Each foot plate of a walking exoskeleton has a fabric strap over the shoe. The strap's two ends turn in under the plate, and each needs something to hold it there without tearing.

- Strap end: 76 mm wide, 2 mm thick, reaching 20 mm in from the plate's edge.
- Plate: two M4 threads, 48 mm apart and 11 mm in from the edge, in line with the strap's width. The strap has matching holes.
- Room: an opening in the 8 mm rubber tread below, 78 mm long and reaching 21 mm in from the edge. Nothing may touch the floor.
- Load: the strap holds the wearer's shoe down on the plate at every step.
- Floor dirt and cleaning water reach it.

Forty are needed each year.

Two screw heads alone would bear on small spots of the fabric, so a flat strip spreads their clamping across the strap. It is 72 mm long, 2 mm short of the strap's edge at each end, and 14 mm wide, which keeps it inside the 20 mm tuck.

Height is the limit. Strap, strip and a 2.2 mm button head stack to 2 + 1.21 + 2.2 = 5.4 mm, which leaves 2.6 mm to the floor in an 8 mm tread.

I use 1.21 mm stainless 304: stiff for its thickness, and it needs no coating in the dirt. The outline and the two 4.5 mm holes are laser cut. The corners have a 3 mm radius, and tumbling takes off the burr that would otherwise cut the fabric.

The model, in CadQuery:

```python
"""Strap strip."""

import cadquery as cq

INSTEP_W = 76
STRIP_T = 1.21
CLEAR = {3: 3.4, 4: 4.5, 5: 5.5, 6: 6.6}

STRIP_SCREWS = [(0, -24), (0, 24)]

result = (
    cq.Workplane("XY")
    .rect(14, INSTEP_W - 4)
    .extrude(STRIP_T)
    .edges("|Z")
    .fillet(3)
    .faces(">Z")
    .workplane(origin=(0, 0, STRIP_T))
    .pushPoints(STRIP_SCREWS)
    .hole(CLEAR[4])
)
```
